- Joins the front and rear posts at each end of a machine runway, and passes their load to two feet.
- Datum: middle of the runway's width, underside of the posts.
- The posts' inner faces are 220 mm to each side; each post is 100 mm deep and 200 mm wide along the runway.
- Under post and tie lies a 25 mm foot pad, 300 mm long across the runway and 100 mm wide along it, tapped M24 at its middle, 170 mm to each side. Its levelling screw rises up to 55 mm above the datum.
- Worst load: about 20 kN down through a post's centre, 270 mm from the middle, so 100 mm outside its foot.
- Indoors, dry, wood dust. All neighbours are weldable steel.
- 20 a year.

The foot stands 100 mm inside the post's centre, so this piece works as a beam: 20 kN x 100 mm = 2 kNm. I use the posts' own hollow section, 200 x 100 x 10, lying flat and sawn to 440 mm. It matches their width and adds no new stock size.

Each levelling screw needs a way in, so the lower wall has a 25 mm hole 170 mm to each side of the middle. The screw ends 45 mm above that wall's inner face, and the tube is 80 mm high inside. At the hole the section modulus is about 155,000 mm3, which gives 13 MPa. That is little for S235. The foot pad is only 100 mm wide, so the lower wall also bends between the side walls, whose middles lie 45 mm outside the pad's edges. Even if this wall took the whole 20 kN, 10 kN x 45 mm on the 175 mm of 10 mm wall left beside the hole gives about 154 MPa. S235 yields at 235 MPa, so it holds.

A drilling jig places both holes from the sawn ends, and the piece is welded in. The hole leaves only 0.5 mm round the screw, so an M24 screw through pad and hole holds the pad in line while it is welded.

CAD program (build123d, mm):

```python
"""End tie. x runs across the runway; the origin is the middle of the tube, 50 mm above the posts' underside."""

from build123d import *

POST_TUBE = (200, 100, 10, 15)
BED_W = 640
POST_W, POST_D = POST_TUBE[:2]
INNER_W = BED_W - 2 * POST_D
PAD = (300, 100, 25)
END_FOOT_Y = (PAD[0] / 2, BED_W - PAD[0] / 2)
HANGING = (Align.CENTER, Align.CENTER, Align.MAX)
FLIP = Rot(180, 0, 0)
CUT = Mode.SUBTRACT


def below(points, z=0, frame=Location()):
    """Places on a face that looks down."""
    return [frame * Pos(x, y, z) * FLIP for x, y in points]


def hollow(tube, length):
    """A hollow section along x."""
    width, height, wall, radius = tube
    with BuildSketch(Plane.YZ.offset(-length / 2)) as section:
        RectangleRounded(width, height, radius)
        RectangleRounded(width - 2 * wall, height - 2 * wall, radius - wall, mode=CUT)
    extrude(section.sketch, length)


def drilled(places, d, depth):
    with Locations(*places):
        Cylinder(d / 2, depth, align=HANGING, mode=CUT)


with BuildPart() as tie:
    hollow(POST_TUBE, INNER_W)
    drilled(below([(y - BED_W / 2, 0) for y in END_FOOT_Y], -POST_D / 2), 25, POST_TUBE[2])  # room for the levelling screws

result = tie.part
```
